- Job: pass the push of a rodless cylinder's piston, 295 N either way, to a carriage plate that runs on its own rail. Rail and cylinder are never quite parallel, so nothing but the push may pass.
- Datum: the plate's back face and the cylinder's axis height.
- The piston's yoke ends in a horizontal fin, 36 mm long along the travel and 5 mm thick, between 17 and 22 mm below the axis. Its tip stands 8 mm behind the plate.
- The plate has two screw holes for M5, 25.5 mm to each side of the fin's middle and 21.5 mm below the axis; the screws come from the front.
- Other piston parts pass 13.5 mm behind the plate. The ball slide's underside lies 12 mm below the axis.
- Need: 150 a year.

A notch does what is asked: it holds the fin along the travel and leaves it free up, down, in and out. I mill it into a 6061-T6 block of 64 x 12.8 x 15 mm.

The notch is 36.2 mm long, 0.1 mm more than the fin at each end. It is 9 mm deep for a fin that enters by 4.8 mm. That leaves 4.2 mm to the notch's floor, and the 3.5 mm corner radius of the cutter begins 0.7 mm beyond the fin's tip. The fin bears fully on the flank: 295 N / (4.8 x 5) = 12 MPa. The block's back lets the piston come 0.7 mm nearer, which takes the tip to the start of the radius and no further. In a notch 8.4 mm deep the radius would begin only 0.1 mm beyond the tip: the fin's edge could climb it by the other 0.6 mm and push the plate forward, which the job forbids. 3.8 mm of metal remain in front of the notch.

On each side 13.9 mm of metal remain, with an M5 thread through it. At 12.8 mm depth the block passes the piston's parts by 0.7 mm. Its top lies 2 mm under the ball slide.

The part in CadQuery (millimetres):

```python
"""Upper driver. The cylinder's axis is y = z = 0 and the fin's middle x = 0; the plate's back face is y = -40."""

import cadquery as cq

CORNER = 3.5  # inside corners of milled outlines
SLIDE_TOP = -40
YOKE_L = 36
DRIVER_BACK, DRIVER_T, DRIVER_NOTCH = -27.2, 15, -36.2  # so deep that the fin can't reach the corners' radius
UPPER_DRIVER_L, UPPER_DRIVER_Z, UPPER_DRIVER_SCREW_X = 64, -29, (-25.5, 25.5)


def driver_blank(length, front, bottom):
    """The notch takes the yoke's fin: it drives along the beam and floats across it."""
    half = YOKE_L / 2 + 0.1
    notch = (
        cq.Workplane("XY", origin=(0, DRIVER_BACK, bottom))
        .rect(2 * half, 2 * (DRIVER_BACK - DRIVER_NOTCH))
        .extrude(DRIVER_T)
        .edges("|Z")
        .fillet(CORNER)
    )
    return (
        cq.Workplane("XY", origin=(0, (front + DRIVER_BACK) / 2, bottom))
        .rect(length, DRIVER_BACK - front)
        .extrude(DRIVER_T)
        .cut(notch)
    )


screw_holes = (
    cq.Workplane("XZ", origin=(0, SLIDE_TOP, UPPER_DRIVER_Z + DRIVER_T / 2))
    .pushPoints([(x, 0) for x in UPPER_DRIVER_SCREW_X])
    .circle(5 / 2)
    .extrude(-(DRIVER_BACK - SLIDE_TOP))
)

result = driver_blank(UPPER_DRIVER_L, SLIDE_TOP, UPPER_DRIVER_Z).cut(screw_holes)
```
